In a surge arrester, three ceramic blocks can take 32 kJ within 2 milliseconds and become unstable if they stay hot. The piece wanted here lies between two blocks and draws heat out of them.

It touches a soft disc, 42 mm across, on each side. Round it is a thin greased plastic sleeve of 42 mm bore, in which the column must slide by tenths of a millimetre. It carries 7.4 kN of clamp force and 10 kA surges from face to face. There is room for up to 6 mm of height at each of the two places. The whole arrester is carried up a ladder, so weight counts: 25 g at most for each piece. We need 40,000 a year.

Heat has to enter quickly through both flat faces, so the piece is a solid disc of aluminium 6061-T6, 42 mm across and 4.5 mm thick. It weighs 17 g and takes up about 15 J for each kelvin. Steel of the same size would store more, but it conducts heat far less well and would weigh 49 g.

The faces are plain and parallel, because they also carry the clamp force and the current. Fins would have no air to work in, inside a closed sleeve.

Both edges have a 0.5 mm chamfer, so that no sharp corner cuts the sleeve as the column slides. The disc is turned from bar, parted off and faced on the back, which gives the second face the same finish as the first.

The part in CadQuery (millimetres):

```python
"""Heat sink."""

import cadquery as cq

COLUMN_D = 42
SINK_H = 4.5
CHAMFER = 0.5

result = (
    cq.Workplane("XY")
    .circle(COLUMN_D / 2)
    .extrude(SINK_H)
    .edges("%CIRCLE")
    .chamfer(CHAMFER)
)
```
